- Large wheel of the first gear stage in a robot's main joint; it passes the motor's torque to an intermediate shaft.
- Driven by a spur pinion with 12 teeth, module 1, 20 degrees, profile shift +0.5, 84.5 mm away from the shaft's axis. The pinion's teeth are 18.5 mm long.
- The shaft offers a plain ground seat of 22.05 mm (+0.006), 13 mm long, without a key or thread.
- The shaft floats 2 mm along its axis either way.
- Peak torque on the shaft 111 N m, in both directions; about 300 rpm.
- Backlash in this mesh shows up at the robot's hand, so run-out matters.
- Oil bath. 800 a year.

The distance of 84.5 mm at module 1 means 169 teeth in all, so the wheel has 157. A profile shift of -0.5 balances the pinion's and keeps the standard centre distance. The tip diameter is 158 mm.

The plain seat calls for a shrink fit. With a 22 mm bore the interference is at least 0.05 mm, or about 215 MPa of pressure. At a friction of 0.13 it holds some 250 N m against 111, and it centres the wheel without the play of a key.

The face is 13 mm wide, as long as the seat. At peak the tooth force is 111 / 0.0785 = 1.4 kN.

Six holes of 22 mm on a 94 mm circle take out 0.23 kg. They stay well away from both the bore's pressed zone and the rim.

The wheel is turned and hobbed in 16MnCr5 and case-hardened. The bore is then ground, and the flanks are honed from it to hold the run-out.

The model, in build123d:

```python
"""Main intermediate wheel."""

import math
from types import SimpleNamespace as Sizes
from build123d import *

EDGE = 0.5
SHRINK = 0.0024  # of the diameter, at the least; such wheels go on dry, at 160 C, over a bare shaft from liquid nitrogen
MAIN_MOTOR = Sizes(square=100, flange=10, body=132, length=175, tail=92, pilot=80, circle=115, screw=8, hole=9,
                   shaft=(24, 29), nose=0, socket=10, pin=(4, 22), rotor=(50, 62))
LAY_TEETH, SHIFT, BACKLASH = 13, 0.5, 0.04  # a plain gear's backlash in mm
FLOAT = 2
END_GAP = 2


def gearing(**sizes):
    """The levels and centre distances that follow from a gearbox's teeth and bearings."""
    g = Sizes(**sizes)
    g.outer_at = g.outer_seal[2] + 6
    g.shoulder_at = g.outer_at + g.outer[2]
    g.split = g.shoulder_at + 3
    g.web_at = g.split + 1 + g.flange[1]
    g.rim_top = g.web_at + g.web + g.wheel_screws[0]
    g.lay_wheel_at = g.rim_top + 3
    g.floor = g.lay_wheel_at + g.lay_width + FLOAT + END_GAP
    g.inner_seal_at = g.floor + g.inner[2] + 1
    g.top = g.inner_seal_at + g.inner_seal[2] + 3
    g.needle_ends = (g.split - g.needle[2] - 1, g.floor + g.needle[2] + 1)
    g.lay_ends = (g.needle_ends[0] - 1, g.needle_ends[1] + 1)
    g.pocket_ends = (g.lay_ends[0] - FLOAT, g.lay_ends[1] + g.bush[2] + FLOAT)
    g.spring_room = g.bush[2] - g.bush[4] + FLOAT
    g.lay_out = g.module * (g.teeth + LAY_TEETH) / 2
    g.lay_teeth_at, g.wheel_seat = g.rim_top - g.width - 1, g.needle[0] + 2
    g.wheel_pilot = g.inner[0] + 2 * g.collar
    g.wheel_fit = round(g.wheel_seat * (1 + SHRINK), 2)
    g.pinion_at = g.rim_top + 1.5 + g.pinion
    g.motor_out = g.fine * (g.lay_teeth + g.motor_teeth) / 2
    return g


MAIN = gearing(name="Main", module=2, teeth=129, width=28, fine=1, lay_teeth=157, lay_width=13, motor_teeth=12, pinion=18.5, bush=(10, 15, 16, 20, 2.5),
               bore=66, ends=(109, 80), flange=(158, 12), web=10, collar=5, outer=(120, 165, 29), inner=(90, 125, 23),
               outer_seal=(115, 150, 12), inner_seal=(85, 110, 12), needle=(20, 26, 16), top_needle=(20, 26, 18), spring=(15.5, 28, 170),
               wheel_screws=(8, 20, 8, 140), link_screws=(10, 35, 12, 90), link_dowel=(8, 20), grip=16, lid_screw=(8, 25), lid_grip=11, rim=22,
               dowel=(8, 20), motor=MAIN_MOTOR, motor_screw=25)


def polar(radius, angle, centre=(0, 0)):
    return centre[0] + radius * math.cos(math.radians(angle)), centre[1] + radius * math.sin(math.radians(angle))


ON_PLANE = (Align.CENTER, Align.CENTER, Align.MIN)


def spots(plane, height, points, way=1):
    """Places at points of a level, each with its z along the plane's normal or against it."""
    return [Plane(plane.from_local_coords((*p, height)), plane.x_dir, plane.z_dir * way).location for p in points]


def circle_of(count, diameter, start=0, centre=(0, 0)):
    return [polar(diameter / 2, start + 360 * k / count, centre) for k in range(count)]


def boss(plane, points, d, start, end, draft=0, mode=Mode.ADD):
    """Round bosses, or with Mode.SUBTRACT bores, from one level to another."""
    with Locations(*spots(plane, start, points, 1 if end > start else -1)):
        if draft:
            Cone(d / 2 + abs(end - start) * math.tan(math.radians(draft)), d / 2, abs(end - start), align=ON_PLANE, mode=mode)
        else:
            Cylinder(d / 2, abs(end - start), align=ON_PLANE, mode=mode)


def bore(plane, points, d, start, end):
    boss(plane, points, d, start, end, mode=Mode.SUBTRACT)


def revolved(points):
    with BuildPart() as body:
        revolve(Face(Wire.make_polygon([(r, 0, z) for r, z in points])), Axis.Z)
    return body.part


def turned(start, outside, inside=(), edge=EDGE):
    """A turned blank along z. outside and inside are steps from start, (diameter, up to) or for a cone (first, last diameter, up to);
    outer corners are chamfered."""
    def chain(steps):
        ends = [end for step, low in zip(steps, [start] + [s[-1] for s in steps]) for end in ((step[0] / 2, low), (step[-2] / 2, step[-1]))]
        return [end for end, last in zip(ends, [None] + ends) if end != last]
    corners = chain(outside) + chain(inside or [(0, outside[-1][-1])])[::-1]
    points = []
    for before, here, after in zip(corners[-1:] + corners, corners, corners[1:] + corners[:1]):
        come, go = Vector(here) - Vector(before), Vector(after) - Vector(here)
        if here[0] and edge and come.cross(go).Z > 0.95 * come.length * go.length and min(come.length, go.length) > 1.5 * edge:
            points += [tuple(Vector(here) - come.normalized() * edge)[:2], tuple(Vector(here) + go.normalized() * edge)[:2]]
        else:
            points.append(here)
    return revolved(points)


def flank(module, teeth, shift, play):
    """Radius and half the tooth's angle at the root and at five points of a 20 degree involute."""
    pitch, pressure = module * teeth / 2, math.radians(20)
    base, root, tip = pitch * math.cos(pressure), pitch + module * (shift - 1.25), pitch + module * (shift + 1)
    half = (math.pi / 2 + 2 * shift * math.tan(pressure) - play) / teeth + math.tan(pressure) - pressure
    low = max(base, root)
    rolls = [(r, math.acos(min(base / r, 1))) for r in (root, *(low + share * (tip - low) for share in (0, 0.12, 0.3, 0.65, 1)))]
    return [(r, math.degrees(half - math.tan(roll) + roll)) for r, roll in rolls]


def tip_diameter(module, teeth, shift):
    return module * (teeth + 2 + 2 * shift)


def outline_of(*runs):
    """A wire of lines through two points and arcs through three."""
    return Wire([Edge.make_three_point_arc(*run) if len(run) == 3 else Edge.make_line(*run) for run in runs if math.dist(run[0], run[-1]) > 0.001])


def cut_teeth(module, teeth, shift, start, end):
    """Cuts the gaps of a spur gear into the blank; a tooth stands on +x."""
    root, *involute = flank(module, teeth, shift, BACKLASH / module)
    tooth = [(r, -a) for r, a in (root, *involute, (involute[-1][0] + module, involute[-1][1]))]
    tooth += [(r, -a) for r, a in tooth[::-1]] + [(root[0], 360 / teeth - root[1])]
    runs = []
    for k in range(teeth):
        p = [(*polar(r, a + 360 * k / teeth), start) for r, a in tooth]
        runs += [p[0:2], p[1:4], p[3:6], p[5:7], p[6:8], p[7:9], p[8:11], p[10:13], p[12:14], p[13:15]]
    around = Wire.make_circle(involute[-1][0] + 2 * module, Plane.XY.offset(start))
    extrude(Face(around, [outline_of(*runs)]), end - start, dir=(0, 0, 1), mode=Mode.SUBTRACT, clean=False)


g = MAIN

with BuildPart() as wheel:
    add(turned(0, [(tip_diameter(g.fine, g.lay_teeth, -SHIFT), g.lay_width)], [(g.wheel_seat, g.lay_width)]))
    bore(Plane.XY, circle_of(6, round(0.6 * g.fine * g.lay_teeth)), g.needle[0] + 2, 0, g.lay_width)
    cut_teeth(g.fine, g.lay_teeth, -SHIFT, 0, g.lay_width)

result = wheel.part
```
